Please design the right half of the upper cover for a therapy robot's column. It hides the tilt bearing and lever from patients and staff. Datum is the tilt axis at the middle plane: x forward, y up, z to the right.

- Fixing: M5 threads in the column's side face, z = 228, at x = -30, y = -305 and -125.
- A 44.45 mm shaft turns on the axis and passes out through the cover.
- Inside, a lever sweeps a 178 mm radius ahead of the axis.
- Outside, a plate on the shaft swings past at z = 290. The moving hood's lip stands at x = 228, y = -275 when upright and swings away; keep a 25 mm finger gap. A crossbar on the plate swings over the top, within reach from behind: its nearest corner is 211 mm from the axis, at x = 122, y = 171 when upright, and moves back through 35°. Keep the same gap there.
- Below, another cover ends at y = -365, where it runs from x = -459 to 203. The left half meets this one at z = 0.
- A cable bundle leaves forward at y = -50, z = 60, through a 35 mm hole.

Mains-powered equipment, wiped with disinfectant. 50 a year.

This is a large, deep shell with almost no load, at 50 a year. Thermoforming suits it, because one simple mould is enough. Flame-retardant ABS, 3 mm thick, suits a cover on mains equipment. All walls draft 3° toward the open side at the middle plane, so the shell leaves its mould.

The moving neighbours set the depth and front. The side wall's outside lies at z = 283, which leaves 7 mm to the swinging plate. Its inside is then 52 mm off the column's face, so spacers go under the two 5.5 mm screw holes. The front wall's inside is at x = 200: over 20 mm clear of the lever, and 25 mm from the hood's lip on the outside.

The crossbar's path sets the top. The front corner of a level top at y = 193 would reach 204.5 mm from the axis, so the crossbar would pass only 6 mm away and could crush a finger. The top therefore slopes down toward the front, from y = 191 at its rear end. Under the crossbar's path the outside keeps within 183 mm of the axis, which leaves a gap of at least 211 - 183 = 28 mm. The left half needs the same slope, to keep this gap and to meet this half at z = 0.

The shaft gets a 50 mm hole, nearly 3 mm clear all round. The cable hole is 35 mm. The lower edge is trimmed at y = -364 for a 1 mm seam. The front edges carry stepped bevels.

The model, in build123d:

```python
"""Right column cap."""

import math
from build123d import *

WALL, DRAFT, BLEND, SEAM = 3, 3, 7, 0.5  # thermoformed ABS
CLEAR = {3: 3.4, 4: 4.5, 5: 5.5, 6: 6.6, 8: 9, 10: 11, 12: 13.5, 14: 17, 16: 18}
FRONT = (1, 0, 0)
OUT = (0, 0, 1)
TILT_Y = 1625
TUBE = 76.2
SHELL_SPACER = 52
UPRIGHT_Z = 190
STAY_Y = 850
COLUMN_SCREW_X, COLUMN_SCREWS, STAY_SCREW_X = -30, (800, 1230, 1320, 1500), -360
COLUMN = [(-495, -990), (85, -990), (85, -190), (-60, 190), (-185, 80), (-495, -430)]  # from the tilt axis
CHIN = [(-100, -790), (200, -440), (200, 0), (165, 115), (146, 130), (-60, 190), (-100, 150)]  # the top slopes down forward, 28 clear of the crossbar's path
COLUMN_SEAM = -365
COLUMN_R = 20
COLUMN_BEVEL = 50
LEDGES, LEDGE_Z = [[(0, -960), (85, -960), (85, -500), (0, -500)], [(-40, -720), *CHIN[1:4], (-40, 115)]], 222  # the steps at the foot of the bevels
LEDGE_SHIFT, LEDGE_RISE = (-22, 7), 38
CHIN_RIB, CHIN_RIB_Z = [(60, -545), (190, -545), (190, -420), (60, -420)], 45  # it lies wholly below this part's lower edge, and is trimmed off
COLUMN_Z = UPRIGHT_Z + TUBE / 2 + SHELL_SPACER + WALL
COVER_R = 12
COLUMN_FIXINGS = {"cap": [(COLUMN_SCREW_X, y) for y in COLUMN_SCREWS[2:]], "shell": [*((COLUMN_SCREW_X, y) for y in COLUMN_SCREWS[:2]), (STAY_SCREW_X, STAY_Y)]}
LOOM_EXIT = (-50, 60)
LOOM_D = 35


def at(x, y, z, way=OUT, x_way=None):
    """A place whose z axis points along way."""
    return Plane((x, y, z), x_dir=x_way, z_dir=way).location


def outward(a, b):
    return Vector(b[1] - a[1], a[0] - b[0]).normalized()


def block(x, y, z, mode=Mode.ADD):
    """A box between limits; a single number is a size about zero."""
    spans = [(-v / 2, v / 2) if isinstance(v, (int, float)) else v for v in (x, y, z)]
    add(Solid.make_box(*(b - a for a, b in spans), Plane(origin=tuple(a for a, _ in spans))), mode=mode)


def pan(outline, height, radius, inset, foot=0, facets=(), draft=DRAFT):
    """The drafted, rounded body of a formed shell that fits over outline at z = 0; inset = WALL gives its inside."""
    with BuildPart() as part:
        block(4000, 4000, (-foot - 2 * radius, height - radius))
        for a, b in zip(outline, outline[1:] + outline[:1]):
            split(bisect_by=Plane((*a, 0), z_dir=outward(a, b) + Vector(0, 0, math.tan(math.radians(draft)))).offset(WALL - radius), keep=Keep.BOTTOM)
        for facet in facets:
            split(bisect_by=facet.offset(-radius), keep=Keep.BOTTOM)
        offset(amount=radius - inset)
        split(bisect_by=Plane.XY.offset(SEAM - foot - 4 * inset))
    return part.part


def hollow(form):
    add(form(0))
    add(form(WALL), mode=Mode.SUBTRACT)


def column_form(inset):
    def bevel(a, b):
        return Plane(Vector(*a, COLUMN_Z) - outward(a, b) * (COLUMN_BEVEL + 12), z_dir=outward(a, b) * 1.8 + Vector(OUT))

    with BuildPart() as part:
        add(pan(COLUMN, COLUMN_Z, COLUMN_R, inset, facets=[bevel(*COLUMN[1:3])]))
        add(pan(CHIN, COLUMN_Z, COLUMN_R, inset, facets=[bevel(*CHIN[0:2]), bevel(*CHIN[1:3])]))
        for ledge in LEDGES:
            add(pan(ledge, LEDGE_Z, BLEND, inset))
            add(Pos(*LEDGE_SHIFT) * pan(ledge, LEDGE_Z + LEDGE_RISE, BLEND, inset))
        add(pan(CHIN_RIB, CHIN_RIB_Z, COVER_R, inset))
        fillet(part.edges(Select.NEW).filter_by_position(Axis.Z, WALL, COLUMN_Z), BLEND + inset)
    return part.part


def column_tier(tier, low, high):
    hollow(column_form)
    block(2000, (low, high), 1000, mode=Mode.INTERSECT)
    with Locations([(x, y - TILT_Y) for x, y in COLUMN_FIXINGS[tier]]):
        Hole(CLEAR[5] / 2)


with BuildPart() as part:
    column_tier("cap", COLUMN_SEAM + 2 * SEAM, 300)
    Hole(50 / 2)
    with Locations(at(CHIN[1][0] + 10, *LOOM_EXIT, FRONT)):
        Hole(LOOM_D / 2, 20)

result = part.part
```
